A soft robot leg is a rubber barrel with three bead-filled cells. This part closes the cells' upper end and joins the barrel to a stiff sintered-nylon neck. Datum: the barrel's end face, up positive.

- Barrel: 25 mm across, bore 10.5. The cells lie between radii 6.75 and 11, separated by 1.5 mm webs, with 0.8 mm corners. They are centred 60°, 180° and 300° from the leg's outer side.
- Neck: 15 mm across, bore 9 with a 0.3 mm chamfer. Its end lies at +4 and carries a flange 22 mm across and 1.5 thick, with nine 2 mm holes at 9 mm radius.
- The neck is keyed higher up, and its flat must face the leg's outer side.
- A sleeve with a 23 mm face sits at +7.
- The neck pushes toward the barrel with up to 80 N.
- The cells are held at 0.69 bar below atmosphere and must not leak.
- A muscle end 8 mm across passes through the middle.
- 30 a year.

The neck must never pull loose from soft rubber, so I cast the cap over it. Silicone runs through the flange's nine holes and locks it in, with 1.5 mm of rubber above and round the flange and 4 mm below. The 80 N spreads over neck end and flange, about 257 mm², which is 0.3 MPa.

Three tongues reach 2 mm into the cells. They keep 0.15 mm a side for silicone adhesive, and a 0.4 mm chamfer leads them in. They also fix the turn between neck and barrel, so the mould must hold the neck at the right angle to them.

The bore is 11 mm, wider than the neck's 9. Less the chamfer, that leaves a ring 0.7 mm wide on the neck's end, where the mould's pin shuts and keeps rubber out of the neck. The top edge is rounded by 1 mm, down to the sleeve's 23 mm.

The part in CadQuery (millimetres):

```python
"""Hip cap. Cast over the neck's flange; closes the cells from above with three tongues."""

import cadquery as cq

HIP_CAP_AT = 13
BARREL_AT = 20
BARREL_D = 25
NECK_D = 15
BOOT_D = 23
CELLS, CELL_AT = 3, 60  # the first cell's angle from the leg's outer side
BORE_D, WALL, CELL_CORNER = 10.5, 1.5, 0.8  # the bore clears the muscle at full stroke
TONGUE = 2
TONGUE_LEAD_IN = 0.4
FLANGE_D = 22
FLANGE = 1.5
HIP_FLANGE_AT = 14.5
KEY_HOLES, KEY_HOLE_D, KEY_HOLE_R = 9, 2, 9
CAP_BORE_D = 11  # leaves a land on the neck's end for the mould's pin to shut on
GLUE_GAP = 0.15
CELL_INNER_R, CELL_OUTER_R = BORE_D / 2 + WALL, BARREL_D / 2 - WALL
CELL_R = (CELL_INNER_R + CELL_OUTER_R) / 2


def tongues():
    """The sections of the cells less the glue gap, from z = 0 downward."""
    return (
        cq.Workplane("XY")
        .circle(CELL_OUTER_R - GLUE_GAP)
        .circle(CELL_INNER_R + GLUE_GAP)
        .extrude(-TONGUE)
        .polarArray(CELL_R, CELL_AT - 180 / CELLS, 360, CELLS)
        .rect(CELL_R, WALL + 2 * GLUE_GAP)
        .cutBlind(-TONGUE)
        .edges("|Z")
        .fillet(CELL_CORNER - GLUE_GAP)
        .faces("<Z")
        .edges()
        .chamfer(TONGUE_LEAD_IN)
    )


def flange(z):
    """A neck's flange, from z upward; the cap's rubber runs through its holes."""
    return (
        cq.Workplane("XY", origin=(0, 0, z))
        .circle(FLANGE_D / 2)
        .polarArray(KEY_HOLE_R, 0, 360, KEY_HOLES)
        .circle(KEY_HOLE_D / 2)
        .extrude(FLANGE)
    )


def hip_cap_blank():
    return (
        cq.Workplane("XY")
        .circle(BARREL_D / 2)
        .extrude(BARREL_AT - HIP_CAP_AT)
        .edges(">Z")
        .fillet((BARREL_D - BOOT_D) / 2)
        .faces(">Z")
        .workplane(origin=(0, 0, 0))
        .hole(CAP_BORE_D)
        .union(tongues())
    )


under = BARREL_AT - HIP_FLANGE_AT - FLANGE
neck = (
    cq.Workplane("XY", origin=(0, 0, under))
    .circle(NECK_D / 2)
    .extrude(BARREL_AT - HIP_CAP_AT)
)

result = hip_cap_blank().cut(flange(under)).cut(neck)
```
